- Job: joins a thigh cuff to the swinging link of a hip exoskeleton and sets the cuff's height, in steps of 15 mm or finer.
- Datum: hip axis, x down the link, y = 0 on the link's centre line.
- Link: flat plate, 72 wide, with a round end about x 192. Eight M6 threads on a 48 circle there, one of them at x 216, y 0. The rail lies on its inboard face.
- Cuff: bolts flat to the rail's inboard face with M6 at x 168, 216 and 276, y 0. It is 250 high, with its middle at x 293 and its axis 93 inboard of that face.
- Two straps of 50 mm webbing start at the rail's front edge, 67 above and below the cuff's middle.
- Stay outside radius 85 from the hip axis, and above x 460.
- Loads at the cuff's middle: 205 N fore and aft, 100 N sideways.
- One design for left and right legs; 40 a year.

Fore and aft the rail hardly notices the edgeways bending, but the 205 N acts on the cuff's axis, 95 mm inboard of the rail's middle, and twists it with 19.5 N m. The sideways 100 N bends it flatways. From the cuff's middle to the last link screw is 77 mm, so 7.7 N m bends a row with three holes and a strap slot, where 56 mm of width is left. In 4 mm sheet that is 51 MPa; 2 mm would see 206, 86% of the yield of 6061. The twist decides the thickness: if the rail takes all of it, the same width sees 65 MPa of shear in 4 mm, and 260 in 2 mm, which is far too much. Bending and twist together come to an equivalent 124 MPa in 4 mm, against a yield of 240 for 6061-T6, so 4 mm holds.

The outline is 79 wide, 7 more than the link, and runs from x 113 to 418, level with the cuff's lower end. Fourteen rows of 6.6 holes, 12 apart, give the height steps. With columns at −24, 0 and 24 they match four of the link's threads.

Two slots of 60 × 3 along the front edge are for the straps. With that edge level with the link's, at y −36, the upper slot would run under the link's round end, which would cover 14 mm of it and leave 46 for webbing of 50. So the front edge stands 7 mm further forward, at y −43, and the slots lie at y −38, where they clear the link by 0.5 at every height. The hole pattern is symmetrical about the centre line, so turning the rail over makes it the other leg's, with the slots still in front. 

It is all flat profile, so one laser program makes it. Brushing breaks the edges before paint.

The model, in CadQuery:

```python
"""Thigh rail. Its front edge is at -y."""

import cadquery as cq

SHEET = 4
GRID = 24
EDGE_R = 1.5  # corners of cut plates
CLEAR = {3: 3.4, 4: 4.5, 5: 5.5, 6: 6.6, 8: 9}  # clearance holes
LINK_W = 72
RAIL_X, RAIL_CHAMFER = (113, 418), 14
RAIL_FRONT = 43  # from the centre line to the front edge, so that the strap slots clear the link by 0.5
RAIL_ROWS = [120 + GRID / 2 * k for k in range(14)]
CUFF_H = 250
CUFF_MID = RAIL_X[1] - CUFF_H / 2
STRAP_SLOT, STRAP_SLOT_OFF, STRAP_SLOT_EDGE = (60, 3), 67, 5

outline = [
    (RAIL_X[0], LINK_W / 2),
    (RAIL_X[0], -RAIL_FRONT),
    (RAIL_X[1] - RAIL_CHAMFER, -RAIL_FRONT),
    (RAIL_X[1], RAIL_CHAMFER - RAIL_FRONT),
    (RAIL_X[1], LINK_W / 2),
]

rail = (
    cq.Workplane("XY")
    .polyline(outline)
    .close()
    .extrude(SHEET / 2, both=True)
    .edges("|Z")
    .fillet(EDGE_R)
    .faces(">Z")
    .workplane(origin=(0, 0, 0))
    .pushPoints([(CUFF_MID + k * STRAP_SLOT_OFF, STRAP_SLOT_EDGE - RAIL_FRONT) for k in (1, -1)])
    .slot2D(*STRAP_SLOT)
    .cutThruAll()
    .pushPoints([(x, k * GRID) for x in RAIL_ROWS for k in (-1, 0, 1)])
    .hole(CLEAR[6])
)

result = rail
```
